- This is the lowest rear cross-member of a cabinet frame that stands on feet under its corner posts.
- It fits between two 38 mm square posts, 838 mm apart, and is flush with them.
- Datum: its left end, seen from the cabinet's front, and its underside.
- A 38 mm square mullion stands on it from 494 to 532 along and brings down up to about 450 N. A partition's foot follows, 534 to 562.
- A spill tray meets its front face along the full length and adds about 350 N, evenly spread.
- Two removable rear panels lie on its back face. Their M5 screws are at 32, 247, 462, 582 and 812 along, all 19 up. The panels come off for service, and nobody can reach inside the member once the frame is built.
- Leaks of water, dilute ammonia or isopropanol may reach it.
- Quantity: 25 a year.

Unlike a plain spacer, this member is a beam: the mullion stands near its middle and no foot is under it. I use 316L square tube, 38 x 38 x 3, sawn to 838 mm and welded between the posts.

At the mullion the point load gives 450 × 513 × 325 / 838 = 90 N m, and the tray adds about 35 N m. Over a section modulus of about 4,300 mm³ that is 29 MPa, low for this steel.

The panels need threads that survive repeated removal, in a tube that is closed from behind. Five 7 mm holes through the back wall therefore take M5 blind rivet nuts, which are set from outside. The holes lie at mid-height, where vertical bending stresses the wall least, so they cost the beam almost nothing. The opposite wall stays whole for the tray's weld.

The model, in CadQuery:

```python
"""Rear sill. The origin is the middle of its left end, 19 mm above the underside; y runs toward the back."""

import cadquery as cq

RIVET_HOLE = {4: 6, 5: 7, 6: 9}
WIDTH = 914
TUBE, TUBE_WALL, TUBE_R = 38, 3, 4
MID = TUBE / 2
SPAN_X = WIDTH - 2 * TUBE
PLUG = TUBE - 2 * TUBE_WALL
UTILITY_SCREW_X, REAR_SCREW_X = (70, 285, 500), (620, 850)


def box_tube(plane, length):
    outer = cq.Workplane(plane).rect(TUBE, TUBE).extrude(length).edges("|X").fillet(TUBE_R)
    inner = cq.Workplane(plane).rect(PLUG, PLUG).extrude(length).edges("|X").fillet(TUBE_R - TUBE_WALL)
    return outer.cut(inner)


screw_holes = (
    cq.Workplane("XZ", origin=(0, MID, 0))
    .pushPoints([(x - TUBE, 0) for x in UTILITY_SCREW_X + REAR_SCREW_X])
    .circle(RIVET_HOLE[5] / 2)
    .extrude(TUBE_WALL)
)

rail = box_tube("YZ", SPAN_X).cut(screw_holes)

result = rail
```
